- Closes the top of a small video antenna on a racing drone and protects the element inside.
- Datum: the joint plane with the lower shell, z = 0 on the antenna's axis.
- Lower shell: 16.4 mm outside at the joint, with a centring lip 13.4 mm across that stands 1.2 mm up into this part. Glued.
- Element: 10.6 mm across, reaching z = 6.6. Nothing may press on it.
- Signal: 5.8 GHz, leaving through the sides and top.
- Exposed to rain, grass and landings on its head by a craft of 216 g.
- One on each of 2,000 craft a year.

This is a plain cup, and its wall is a compromise between knocks and signal. Polycarbonate 1.4 mm thick is tough, and at 5.8 GHz it is less than a twentieth of the wavelength in the plastic.

At 2,000 a year I mould it. The wall is even all over, and both faces have 1° of draft so that it leaves the core and the cavity.

The mouth is 13.6 mm across and leaves 0.1 mm round the lip for glue. The outside matches the lower shell at 16.4 mm, so the joint has no step to catch.

It is 8.8 mm high. The ceiling lies at 7.4 mm, 0.8 mm above the element, and the sides stand more than 1.3 mm off it, so a knock can flex the cap without touching the copper.

The top edge has a 2 mm radius outside and 0.6 mm inside, which keeps the wall even round the corner that meets the ground first.

The model, in FreeCAD:

```python
"""Antenna cap."""

from math import radians, tan
import FreeCAD as App
import Part
from FreeCAD import Vector

DRAFT = 1
DOME_D = 16.4
DOME_H = 8.8
DOME_R = 2
DOME_WALL = 1.4


def drafted_plug(radius, height, fillet_r):
    """A drafted round plug on z = 0 with its top edge rounded."""
    plug = Part.makeCone(radius, radius - height * DOME_LEAN, height)
    top = [e for e in plug.Edges if abs(e.CenterOfMass.z - height) < 1e-4]
    return plug.makeFillet(fillet_r, top)


DOME_LEAN = tan(radians(DRAFT))
DOME_IN_R = DOME_D / 2 - DOME_WALL

outside = drafted_plug(DOME_D / 2, DOME_H, DOME_R)
inside = drafted_plug(DOME_IN_R, DOME_H - DOME_WALL, DOME_R - DOME_WALL)
cap = outside.cut(inside)

result = cap
Part.show(result)
```
